A sliding plate under a tailstock column, 600 mm wide, has folded bellows at its front and rear edges that keep dust off the rails. The bellows lie higher than the plate. Design the piece that joins them; the same piece goes on both edges.

From the plate's top face and its middle: the underside of the bellows' end tab is at 41 mm. The tab is 786 mm wide and 25 mm deep, with M4 screws at ±200 mm. The plate has M6 threads at ±280 mm, 12.5 mm from its edge. Fixed ledges stand at ±377 mm.

At the rear edge, a cable chain also ends here. The top of its 6 mm thick tab must lie at 15 mm, with M5 threads at 313 and 343 mm. Forces are only those of the folds and cables. Sixteen a year.

The bellows need a straight seat 41 mm above the plate and 25 mm deep, and the loads are small. Aluminium flat bar comes close to that shape, so a length is sawn to 740 mm, milled to 41 mm, drilled and tapped. This leaves 7 mm to the fixed ledges at each end and supports most of the bellows' width.

The bar overhangs the plate by 70 mm a side. Under one overhang, a 15 mm high step is milled away from 300 mm outward. The chain's tab lies up against the roof of this step, and two M5 screws come down to it from the top.

All M5 and M6 heads are sunk in counterbores, so the bellows' tab lies flat over them. The M4 threads for the tab are blind. The front bar has the same step and leaves it empty, so there is only one part to make and stock.

The model, in build123d:

```python
"""Bellows bar."""

import math
from typing import NamedTuple
from build123d import *

SHEET = 2  # thickness of the bellows' tab
SKEW = 10  # the tailstock is turned by this angle in the machine
RIM = 35
TAB = 25
TABLE_AT = (925, 2180)
TRAY_W, TRAY_ENDS, TAIL_H, TAIL_RIM = 860, (-2110, -530), 120, 60
CORE_Y = -925
BLOCK_H = 55
SLIDE_W, SLIDE_Y, SLIDE_T, BAR_L = 600, (-305, 240), 24, 740
SLIDE_TOP = BLOCK_H + SLIDE_T
V_CHAIN_H = 94  # the chain bends as wide as the room under the bellows allows
TABLE = Pos(*TABLE_AT, 0) * Rot(0, 0, -SKEW)
COLUMN = TABLE * Pos(0, CORE_Y, 0)
X, Y, Z = Vector(1, 0, 0), Vector(0, 1, 0), Vector(0, 0, 1)
HERE = [Location()]
CUT = Mode.SUBTRACT
PITCH = {3: 0.5, 4: 0.7, 5: 0.8, 6: 1, 8: 1.25, 10: 1.5, 12: 1.75, 16: 2, 20: 2.5}
CLEARANCE = {3: 3.4, 4: 4.5, 5: 5.5, 6: 6.6, 8: 9, 10: 11, 12: 13.5, 16: 17.5}
COUNTERBORE = {4: 8, 5: 10, 6: 11, 8: 15, 10: 18, 12: 20}
WASHER = {5: (5.3, 10, 1), 8: (8.4, 16, 1.6), 12: (13, 24, 2.5)}  # ISO 7089: bore, outside, thickness


def tan(angle):
    return math.tan(math.radians(angle))


def across(width, middle=0):
    return middle - width / 2, middle + width / 2


def frame(origin, z, x=None):
    """A place with its z axis along z."""
    return Plane(origin, x if x is not None else Y if abs(Vector(z).X) > 0.9 else X, z).location


def facing(way, points):
    return [frame(point, way) for point in points]


def block(x, y, z, mode=Mode.ADD):
    with Locations((min(x), min(y), min(z))):
        Box(abs(x[1] - x[0]), abs(y[1] - y[0]), abs(z[1] - z[0]), align=Align.MIN, mode=mode)


def rod(d, z0, z1, places=HERE, mode=Mode.ADD):
    with Locations(*[place * Pos(0, 0, (z0 + z1) / 2) for place in places]):
        Cylinder(d / 2, abs(z1 - z0), mode=mode)


def bore(d, z0, z1, places=HERE):
    rod(d, z0, z1, places, CUT)


def drilled(d, depth, places):
    """Blind holes down from each place, ending in the drill's point."""
    bore(d, -depth, 0, places)
    with Locations(*[place * Pos(0, 0, -depth) * Rot(180, 0, 0) for place in places]):
        Cone(d / 2, 0, d / 2 / tan(70), align=(Align.CENTER, Align.CENTER, Align.MIN), mode=CUT)


class Screws(NamedTuple):
    """Like screws: each place is the face under a head, and grip is what lies between it and the thread."""

    d: int
    length: float
    grip: float
    places: list
    kind: str = "Screw"
    sunk: float = 0
    washer: float = 0

    def at(self, *frames):
        return self._replace(places=[where * place for where in frames for place in self.places])

    def inside(self, where):
        return self.at(where.inverse())

    def reach(self):
        return self.length + math.ceil(2 * PITCH[self.d])


def sunk_screws(d, length, thickness, way, points, depth=None):
    """Cap screws in counterbores; the points lie on the outer face."""
    depth = depth or d + 1
    return Screws(d, length, thickness - depth, facing(way, [Vector(point) - way * depth for point in points]), sunk=depth)


def button_screws(d, length, grip, way, points):
    return Screws(d, length, grip, facing(way, points), "Button screw")


def clear(*sets):
    """Clearance holes, with their counterbores."""
    for s in sets:
        bore(CLEARANCE[s.d], -s.grip, 0, s.places)
        if s.sunk:
            bore(WASHER[s.d][1] + 1 if s.washer else COUNTERBORE[s.d], -s.washer, s.sunk - s.washer, s.places)


def tap(*sets, through=None):
    """Tapped holes: through a wall of that thickness, or blind with the core drilled deeper."""
    for s in sets:
        bore(s.d, -s.grip - through if through else -s.reach(), -s.grip, s.places)
        if not through:
            drilled(round(s.d - PITCH[s.d] + 0.01, 1), math.ceil(2 * PITCH[s.d]), [place * Pos(0, 0, -s.reach()) for place in s.places])


class Bellows(NamedTuple):
    """Flat bellows: they run along y from their place, with a tab at each end and their folds below it."""

    place: Location
    width: float
    length: float
    folds: int
    holes: float
    d: int = 4

    def screws(self, end, length=8):
        y = self.length - TAB / 2 if end else TAB / 2
        return button_screws(self.d, length, SHEET, Z, [(x, y, SHEET) for x in (-self.holes, self.holes)]).at(self.place)


class Chain(NamedTuple):
    """An energy chain: its runs end at x = 0, where it bends up from z = 0 to its height."""

    place: Location
    height: float
    fixed: float
    moving: float

    def tab(self, moving):
        return [(-(self.moving if moving else self.fixed) - TAB / 2, y, self.height if moving else 0) for y in (-15, 15)]

    def screws(self, moving, grip, length=8, kind="Button screw"):
        way = Z if moving else -Z
        return Screws(5, length, grip, facing(way, [Vector(point) + way * grip for point in self.tab(moving)]), kind)


V_BELLOWS_W = TRAY_W - 2 * RIM - 4
V_BELLOWS_ENDS = (TRAY_ENDS[0] + TAIL_RIM - TAB, CORE_Y + SLIDE_Y[0] + TAB, CORE_Y + SLIDE_Y[1] - TAB, TRAY_ENDS[1] - TAIL_RIM + TAB)
REAR_BELLOWS = Bellows(TABLE * Pos(0, V_BELLOWS_ENDS[0], TAIL_H), V_BELLOWS_W, V_BELLOWS_ENDS[1] - V_BELLOWS_ENDS[0], 40, 200)
BARS = [Pos(0, y, SLIDE_TOP) for y in (SLIDE_Y[0] + TAB / 2, SLIDE_Y[1] - TAB / 2)]
BAR_H, BAR_STEP = TAIL_H - SLIDE_TOP, V_CHAIN_H - SLIDE_TOP
BAR_SCREWS = sunk_screws(6, 45, BAR_H, Z, [(x, 0, BAR_H) for x in (-280, 280)])
V_CHAIN = Chain(COLUMN * frame((328, SLIDE_Y[0] + TAB + 30, 0), Z, Y), V_CHAIN_H, 300, 30)
V_CHAIN_MOVING = sunk_screws(5, 25, BAR_H - BAR_STEP, Z, [Vector(point) + Z * (BAR_H - BAR_STEP) for point in V_CHAIN.tab(True)])

with BuildPart() as part:
    block(across(BAR_L), across(TAB), (0, BAR_H))
    block((SLIDE_W / 2, BAR_L / 2), across(TAB), (0, BAR_STEP), CUT)  # the chain's moving end lies in this step
    clear(BAR_SCREWS, V_CHAIN_MOVING.at((COLUMN * BARS[0]).inverse() * V_CHAIN.place))
    tap(REAR_BELLOWS.screws(True, 10).inside(COLUMN * BARS[0]))

result = part.part
```
